An operator's console hangs from a swivelling arm beside a laser cutter. Its housing takes a touch screen (390 × 400 mm front, body 342 × 372 × 55 mm, M4 threads at ±185 × ±150 mm, 6.5 kg), a key panel (330 × 60 mm front, body 282 × 40 × 30 mm, M4 at ±155 mm) and a 22 mm stop button that a palm can strike. On top sits the arm's coupling, 100 mm deep and 170 mm wide, with M6 threads at ±25 × ±62 mm and a 56 mm cable way. A tray hangs below on four M6 screws at ±25 × ±180 mm. Stiffening plates, 6 mm thick, go in from behind under the top and on the floor, and the back cover must unscrew. Dusty shop air, 20 a year.

The screen and the coupling set the size. A front of 480 × 600 mm leaves 45 mm beside the screen and room below it for the keys, with the stop button in the lower corner clear of both. A depth of 110 mm carries the whole coupling and leaves space for cables behind the 55 mm screen.

The case is one 2 mm sheet of DC01, laser-cut and folded into a tray with four walls. The side walls turn in again by 24 mm at the back. These lips stiffen the open side and take six self-clinching nuts for the cover, since 2 mm is too thin for a thread. Their ends are cut back so that the stiffening plates slide in.

The front windows are 4 mm larger than the device bodies, and the devices' own fronts hide the edges. The case is powder-coated after welding.

CAD program (build123d, mm):

```python
"""Console case."""

import functools
from build123d import *

def steps(count, pitch, middle=0):
    """Evenly spaced places about a middle."""
    return [middle + (k - (count - 1) / 2) * pitch for k in range(count)]


def grid(*axes):
    """All points with one coordinate from each list; a number counts as a list of one."""
    points = [()]
    for axis in axes:
        points = [(*p, v) for p in points for v in (axis if isinstance(axis, (list, tuple)) else [axis])]
    return points


def both(size):
    return (-size, size)


X, Y, Z = Vector(1, 0, 0), Vector(0, 1, 0), Vector(0, 0, 1)
BUTTON_THREAD = 22
CLEAR = {3: 3.4, 4: 4.5, 5: 5.5, 6: 6.6, 8: 9, 10: 11, 12: 13.5, 20: 22}  # ISO 273 medium
COVER_SHEET = 2
CONSOLE = (480, 600, 110)
COUPLING_HOLES, CONSOLE_BACK_HOLES = grid(both(25), both(62)), grid(both(226), steps(3, 260))
SCREEN, SCREEN_Z, SCREEN_HOLES = (390, 400), 80, grid(both(185), both(150))
KEYS = (330, 60)
KEYS_Z = -185
KEY_HOLES = grid(both(155), 0)
STOP_BUTTON = (200, -250)  # on the front, where a palm strikes it
TRAY_HOLES = grid(both(25), both(180))
CONSOLE_PLATE, CLINCH_HOLE = 6, 5.4
SHEET = "steel DC01"
PIECES = {}


def piece(name, material=None, finish=None, **facts):
    """Enters a piece in the bill of materials, and builds it once."""
    def enter(build):
        made = {} if "bought" in facts else {"folder": name.lower().replace(" ", "_")}
        PIECES[name] = {**made, **{k: v for k, v in (("material", material), ("finish", finish)) if v}, **facts}

        @functools.cache
        @functools.wraps(build)
        def make():
            part = build()
            part.label = name
            return part
        return make
    return enter


def facing(point, way):
    """The place at a point whose z looks one way."""
    return Plane(origin=point, z_dir=way).location


def window(us, vs, radius=0, mode=Mode.SUBTRACT):
    """A rectangle between two pairs of coordinates, in the open sketch."""
    with Locations((sum(us) / 2, sum(vs) / 2)):
        size = abs(us[1] - us[0]), abs(vs[1] - vs[0])
        RectangleRounded(*size, radius, mode=mode) if radius else Rectangle(*size, mode=mode)


def blank(us, vs, radius=0):
    window(us, vs, radius, Mode.ADD)


def about(middle, size):
    return (middle - size / 2, middle + size / 2)


def outline(*points, mode=Mode.ADD):
    Polygon(*points, align=None, mode=mode)


def block(xs, ys, zs, mode=Mode.ADD):
    with Locations((sum(xs) / 2, sum(ys) / 2, sum(zs) / 2)):
        Box(abs(xs[1] - xs[0]), abs(ys[1] - ys[0]), abs(zs[1] - zs[0]), mode=mode)


def barrel(points, way, d, length, mode=Mode.ADD):
    with Locations(*[facing(p, way) for p in points]):
        Cylinder(d / 2, length, align=(Align.CENTER, Align.CENTER, Align.MIN), mode=mode)


def drill(points, way, d, depth):
    barrel(points, way, d, depth, Mode.SUBTRACT)


def level(points, z):
    return [(x, y, z) for x, y in points]


def shifted(points, *by):
    return [tuple(a + b for a, b in zip(p, by)) for p in points]


def folded(corners, t, flanges, r=None):
    """Sheet on z = 0 to t inside anticlockwise corners. flanges: {edge: [(angle, straight), ...]}; a positive angle folds up, and a third size is that bend's own radius."""
    with BuildSketch() as base:
        outline(*corners)
    extrude(base.sketch, t, dir=Z)
    for edge, legs in flanges.items():
        start, end = Vector(corners[edge]), Vector(corners[(edge + 1) % len(corners)])
        along = (end - start).normalized()
        with BuildSketch(Plane(origin=start, x_dir=along.cross(Z), z_dir=-along)) as section:
            with BuildLine():
                tips = []
                for skin in (0, t):
                    point, way = Vector(0, skin), X
                    for angle, straight, *radius in legs:
                        arc = JernArc(point, way, [*radius, r or t][0] + (t - skin if angle > 0 else skin), angle)
                        way = way.rotate(Axis.Z, angle)
                        point = Line(arc @ 1, arc @ 1 + way * straight) @ 1
                    tips.append(point)
                Line(*tips)
                Line((0, 0), (0, t))
            make_face()
        extrude(section.sketch, (end - start).length, dir=along)


BOTTOM, RIGHT, TOP, LEFT = range(4)


def pan(size, t, sides=(BOTTOM, RIGHT, TOP, LEFT), returns=(), lip=0):
    """A sheet of outside sizes (wide, high, deep) about the origin, with flanges toward +z, and lips that turn in."""
    w, h, depth = size
    y0, x1, y1, x0 = [way * (half - 2 * t * (side in sides)) for side, way, half in zip(range(4), (-1, 1, 1, -1), (h / 2, w / 2, h / 2, w / 2))]
    folded([(x0, y0), (x1, y0), (x1, y1), (x0, y1)], t,
           {side: [(90, depth - 4 * t), (90, lip - 2 * t)] if side in returns else [(90, depth - 2 * t)] for side in sides})


SCREEN_SCREWS, KEY_SCREWS = shifted(SCREEN_HOLES, 0, SCREEN_Z), shifted(KEY_HOLES, 0, KEYS_Z)


@piece("Console case", SHEET, "#e4e4e4 paint")
def make_console_case():
    """Its front lies on z = 0 and its top looks toward +y, so SCREEN_Z and KEYS_Z are heights along y; +x is at the operator's left."""
    (w, h, depth), t = CONSOLE, COVER_SHEET
    with BuildPart() as part:
        pan(CONSOLE, t, returns=(LEFT, RIGHT), lip=24)
        for end in (-1, 1):
            block(both(w), (end * (h / 2 - t - CONSOLE_PLATE - 2), end * (h / 2 - 1.5 * t)), (depth - 2 * t, depth), Mode.SUBTRACT)
        with BuildSketch():
            blank(both(SCREEN[0] / 2 - 22), about(SCREEN_Z, SCREEN[1] - 24), 4)
            blank(both(KEYS[0] / 2 - 22), about(KEYS_Z, KEYS[1] - 16), 4)
        extrude(amount=t, mode=Mode.SUBTRACT)
        drill(level(SCREEN_SCREWS + KEY_SCREWS, 0), Z, CLEAR[4], t)
        drill([(0, h / 2, depth / 2)], -Y, 56, t)
        drill([(y, h / 2, depth / 2 + x) for x, y in COUPLING_HOLES], -Y, CLEAR[6], t)
        drill([(y, -h / 2, depth / 2 + x) for x, y in TRAY_HOLES], Y, CLEAR[6], t)
        drill([(*STOP_BUTTON, 0)], Z, BUTTON_THREAD + 0.5, t)
        drill(level(CONSOLE_BACK_HOLES, depth), -Z, CLINCH_HOLE, t)
    return part.part


result = make_console_case()
```
